- Guides one of two stainless rods, 5.95 mm in diameter, that keep a cylinder's tool plate from turning. 8,000 a year.
- Seat: 8 H7, 11 mm deep from the body's front face, in aluminium with a yield of 170 MPa. Only 1.25 mm of wall remains on two sides.
- The front end lies flush with that face. Nothing else closes the hole, and nothing may stand out.
- Worst load: 18.3 N across the rod, 46.5 mm ahead of the front face, with one bushing taking it all.
- Rod strokes 35 mm at up to 500 mm/s.
- Play on the diameter, once fitted: at most 0.06 mm.
- Greased once, for life.

Brass runs well on greased stainless steel and turns fast from bar. At 10 mm long the bushing leaves 1 mm of the seat behind it as a grease room. A pocket 6.6 mm across and 2 mm wide in mid-bore holds more, between the two ends that carry the load. Each end has 3.7 mm of land, and the front one sees 18.3 N x 54.4 / 5.7 = 175 N, or 7.9 MPa on 3.7 x 6 mm.

Only the press fit holds it. The outside is therefore 8.025 ±0.005 mm, which gives 0.005 to 0.030 mm of grip in an H7 seat. More would overload the thin wall, which already sees an estimated 135 MPa.

The bore is 6 H7. The press closes it by about 0.01 mm at its tightest but only 0.002 mm at its loosest, so 0.04 to 0.06 mm of play remains on a 5.95 mm rod: the largest bore, 6.012 mm, uses up the whole limit. A 15° nose starts the bushing straight, and two shallow outer rings collect chips from pressing.

The model, in build123d:

```python
"""Bushing. The nose end, which enters the seat first, is z = 0; the end at z = 10 lies flush with the body's front face."""

import math
from build123d import *

EDGE = 0.3  # chamfer on edges and mouths
BUSH_SEAT_D = 8
BUSH_BORE, BUSH_L = 6, 10  # H7
BUSH_D = BUSH_SEAT_D + 0.025  # press fit: about 135 MPa in the body's corner, which yields at 170
BUSH_NOSE = 0.15  # 15 degree lead-in, on the radius
BUSH_NOSE_L = BUSH_NOSE / math.tan(math.radians(15))
BUSH_RINGS, BUSH_RING_W, BUSH_RING_DEPTH = (2.5, 7), 0.5, 0.2  # shallow rings that take the chips of the press fit
GREASE_D, GREASE_W = 6.6, 2  # a pocket in the middle of the bore, between the two loaded ends


def turned(*outline):
    """A section for revolving about Z, from (diameter, z) corners."""
    with BuildSketch(Plane.XZ) as section:
        with BuildLine():
            Polyline(*[(d / 2, z) for d, z in outline], close=True)
        make_face()
    return section.sketch


def ring(inside, outside, z, length):
    """The section of a plain groove."""
    return turned((inside, z), (outside, z), (outside, z + length), (inside, z + length))


with BuildPart() as bush:
    revolve(turned((BUSH_BORE + 2 * EDGE, 0), (BUSH_D - 2 * BUSH_NOSE, 0), (BUSH_D, BUSH_NOSE_L), (BUSH_D, BUSH_L),
                   (BUSH_BORE + 2 * EDGE, BUSH_L), (BUSH_BORE, BUSH_L - EDGE), (BUSH_BORE, EDGE)), Axis.Z)
    for z in BUSH_RINGS:
        revolve(ring(BUSH_D - 2 * BUSH_RING_DEPTH, BUSH_D, z, BUSH_RING_W), Axis.Z, mode=Mode.SUBTRACT)
    revolve(ring(0, GREASE_D, (BUSH_L - GREASE_W) / 2, GREASE_W), Axis.Z, mode=Mode.SUBTRACT)

result = bush.part
```
